This piece carries a robot's hand on the arm's tool face, which is 63 mm across with a 31.5 H7 recess, four M6 threads on a 50 mm circle at 45° to the axes, and a 6 mm dowel at y = −25 mm that stands 5.8 mm proud. From the tool face, the hand's motor, 24.4 mm across and with leads that reach 15.1 mm from the tool's axis, occupies z = 12.5 to 55.5 mm round a line at y = 1 mm; the hand's 4 mm base plate begins at z = 41.5 mm with its upper face at y = −6.5 mm and has M3 clearance holes at x = ±18.7 mm, z = 45 and 51 mm. Past z = 36 mm the hand's shells leave an opening 46.6 mm wide and 15.8 mm high, widened in the middle by a 29 mm round way for the motor. Hand and load weigh up to 5 kg, centred some 150 mm out; 1,500 a year.

The motor fills the middle, so the load has to go round it. A turned part does that naturally: a 63 mm flange, 9 mm thick, and a tubular neck 46 mm outside and 31 mm inside. A 3 mm spigot, 31.45 mm across, centres it in the recess, and a 6.03 mm hole, 6 mm deep, slips over the dowel.

The M6 heads need 12 mm of room, which overlaps the neck. I let the counterbores cut scallops down its outside; 3.5 mm of wall remains behind them, and a key reaches every screw straight from the front.

Past z = 35.5 mm the shells leave only a flat slot beside the motor. Milling the tube to 15 mm high leaves two lugs, one on each side of the motor. A step at z = 41.5 mm gives the base plate a flat seat and a shoulder. At that step 5 kg bends the lugs by 49 × 0.11 = 5.4 N m, about 11 MPa. The M3 threads have at least 1.7 mm of metal round them.

CAD program (build123d, mm):

```python
"""Hand adapter."""

import math
from build123d import *

TAP_DRILL = {2: 1.6, 2.5: 2.05, 3: 2.5, 4: 3.3, 6: 5, 8: 6.8}
PITCH = {2: 0.4, 2.5: 0.45, 3: 0.5, 4: 0.7, 6: 1, 8: 1.25}
CLEAR = {2: 2.4, 3: 3.4, 4: 4.5, 6: 6.6, 8: 8.5}
ENGAGED = {"column": 18, "plate": 5, "tool": 7, "tool board": 5, "frame": 6.5}  # how far screws go into blind threads
FREE = 0.03
TOOL_FACE_D = 63
TOOL_RECESS = 31.5
TOOL_PCD = 50
TOOL_DOWEL = 6
ADAPTER_T, ADAPTER_NECK, ADAPTER_BORE, ADAPTER_ROOM, HEAD_ROOM = 9, 46, 25, 31, 12  # the hand's motor lies in the neck
TAIL_T, TAIL_END, ADAPTER_DOWEL_DEPTH = 15, 54.5, 6  # the adapter's two lugs and its dowel
WRIST_Z = 36
LINK_W = 14
SEAT_Y = -LINK_W / 2
SEAT_DEPTH = 0.5
FRAME_Y = SEAT_Y + SEAT_DEPTH
FRAME_INSET = 5.5
TAIL_SCREWS = [(x, z) for x in (-18.7, 18.7) for z in (45, 51)]
UP = (Align.CENTER, Align.CENTER, Align.MIN)
DOWN = (Align.CENTER, Align.CENTER, Align.MAX)


def sin(angle):
    return math.sin(math.radians(angle))


def cos(angle):
    return math.cos(math.radians(angle))


def polar(radius, angles):
    return [(radius * cos(a), radius * sin(a)) for a in angles]


def bolt_circle(pcd, count):
    """Evenly spaced places that straddle the X axis."""
    return polar(pcd / 2, [(k + 0.5) * 360 / count for k in range(count)])


def palm_plane(y):
    """A plane in the hand that looks out of its back, with the hand's X and Z as its own X and Y."""
    return Plane.XZ.offset(-y)


def chamfered(outside, inside):
    """A turned outline, as two rows of (diameter, z) with z rising. A third number chamfers that corner."""
    loop, rows = [*outside, *inside[::-1]], ([], [])
    for k, (d, z, *edge) in enumerate(loop):
        for d2, z2, *_ in (loop[k - 1], loop[(k + 1) % len(loop)]) if edge else [(d, z)]:
            share = edge[0] / math.hypot((d2 - d) / 2, z2 - z) if edge else 0
            rows[k >= len(outside)].append((d + (d2 - d) * share, z + (z2 - z) * share))
    return rows[0], rows[1][::-1]


def half_section(outside, inside=None):
    """The sketch that is revolved about Z; without an inside the piece is solid."""
    outside, inside = chamfered(outside, inside or [(0, outside[0][1]), (0, outside[-1][1])])
    with BuildSketch(Plane.XZ, mode=Mode.PRIVATE) as sketch:
        Polygon(*[(d / 2, z) for d, z in [*outside, *inside[::-1]]], align=None)
    return sketch.sketch


def tapped_depth(m, engaged):
    """Depth of a blind thread whose screw goes in so far."""
    return engaged + 1.5 * PITCH[m]


def tapped_hole(m, engaged):
    """A blind thread under each current location, with the tap drill's run-on below it."""
    Cylinder(m / 2, tapped_depth(m, engaged), align=DOWN, mode=Mode.SUBTRACT)
    Cylinder(TAP_DRILL[m] / 2, tapped_depth(m, engaged) + 1.6 * PITCH[m], align=DOWN, mode=Mode.SUBTRACT)


TOOL_BOLTS, TOOL_DOWEL_AT = bolt_circle(TOOL_PCD, 4), (0, -TOOL_PCD / 2)
ADAPTER_OUTLINE = ([(TOOL_RECESS - 0.05, -3, 0.5), (TOOL_RECESS - 0.05, 0), (TOOL_FACE_D, 0, 0.5), (TOOL_FACE_D, ADAPTER_T, 0.5), (ADAPTER_NECK, ADAPTER_T), (ADAPTER_NECK, TAIL_END, 0.5)],
                   [(ADAPTER_BORE, -3), (ADAPTER_BORE, ADAPTER_T / 2), (ADAPTER_ROOM, ADAPTER_T / 2), (ADAPTER_ROOM, TAIL_END, 0.5)])
NECK_END, FRAME_START = WRIST_Z - 0.5, WRIST_Z + FRAME_INSET

with BuildPart() as piece:
    revolve(half_section(*ADAPTER_OUTLINE), Axis.Z)
    with Locations((0, 0, TAIL_END)), Locations(*TOOL_BOLTS):
        CounterBoreHole(CLEAR[6] / 2, HEAD_ROOM / 2, TAIL_END - ADAPTER_T)
    with Locations(TOOL_DOWEL_AT):
        Cylinder((TOOL_DOWEL + FREE) / 2, ADAPTER_DOWEL_DEPTH, align=UP, mode=Mode.SUBTRACT)
        Cylinder(TOOL_DOWEL / 2 - 0.1, ADAPTER_DOWEL_DEPTH + 0.8, align=UP, mode=Mode.SUBTRACT)
    with BuildSketch(Plane.YZ):  # the lugs' flats, and the seat and shoulder for the base plate
        for y, z, side in ((TAIL_T / 2, NECK_END, Align.MIN), (-TAIL_T / 2, NECK_END, Align.MAX), (FRAME_Y, FRAME_START, Align.MAX)):
            with Locations((y, z)):
                Rectangle(ADAPTER_NECK, TAIL_END, align=(side, Align.MIN))
    extrude(amount=ADAPTER_NECK, both=True, mode=Mode.SUBTRACT)
    with Locations(palm_plane(FRAME_Y)), Locations(*TAIL_SCREWS):
        tapped_hole(3, ENGAGED["frame"])

result = piece.part
```
